Carers push a chair, and lift it over steps, by a round bar behind the backrest. One of these joins each end of the bar to the backrest frame. The datum is the centre of a 20 × 20 mm cross tube's end; from there the bar's axis lies 108 mm back and 48 mm up, measured in a backrest that leans 6° rearwards. The bar is 22 mm thick with an M8 thread in its end. A formed back cover passes to the inside of the tube's end, about 6 mm from it at the nearest, so the connection must stay outboard of it. Each end of the bar may be pulled up with 800 N. Yearly need: 200.

The arm has to be thin sideways and deep in the plane of the load, which is what a plate on edge gives. It is laser-cut from 4 mm S355 and welded flat across the tube's end, outside the back cover.

The worst section is at the tube's rear edge, about 102 mm from the bar: 800 N × 102 mm = 82 N m. At 28 mm deep the section modulus is 4 × 28² / 6 = 523 mm³, so the stress is 157 MPa, under half the yield.

The outline is a band of constant width with round ends and one knee, 38 mm back and 37 mm up. A 9 mm hole takes the bar's M8 screw, with 9.5 mm of steel around it. No bend is needed, and the same blank serves both sides.

The model, in CadQuery:

```python
"""Push arm."""

from math import tan
import cadquery as cq

CLEAR = {3: 3.4, 4: 4.5, 5: 5.5, 6: 6.6, 8: 9}  # clearance holes
PLATE_T = 4
BACK_RAIL_Y = 265
PUSH_BAR = (-108, 313)

half = 14
bend = 30  # radius on the centre line

# The centre line, measured from the back rail
start = cq.Vector(0, 0)
corner = cq.Vector(-38, 302 - BACK_RAIL_Y)
end = cq.Vector(PUSH_BAR[0], PUSH_BAR[1] - BACK_RAIL_Y)

# Directions of the two legs and their normals, towards the inside of the bend
a = (corner - start).normalized()
b = (end - corner).normalized()
na = cq.Vector(-a.y, a.x)
nb = cq.Vector(-b.y, b.x)

setback = bend * tan(a.getAngle(b) / 2)
bend_start = corner - a * setback
bend_end = corner + b * setback
centre = bend_start + na * bend
middle = (na + nb).normalized()

# Corners of the outline on the outside and the inside of the bend
outer = [start - na * half, bend_start - na * half, bend_end - nb * half, end - nb * half]
inner = [start + na * half, bend_start + na * half, bend_end + nb * half, end + nb * half]

result = (
    cq.Workplane("XY")
    .moveTo(outer[0].x, outer[0].y)
    .lineTo(outer[1].x, outer[1].y)
    .threePointArc(centre - middle * (bend + half), outer[2])
    .lineTo(outer[3].x, outer[3].y)
    .threePointArc(end + b * half, inner[3])
    .lineTo(inner[2].x, inner[2].y)
    .threePointArc(centre - middle * (bend - half), inner[1])
    .lineTo(inner[0].x, inner[0].y)
    .threePointArc(start - a * half, outer[0])
    .close()
    .moveTo(end.x, end.y)
    .circle(CLEAR[8] / 2)
    .extrude(PLATE_T)
)
```
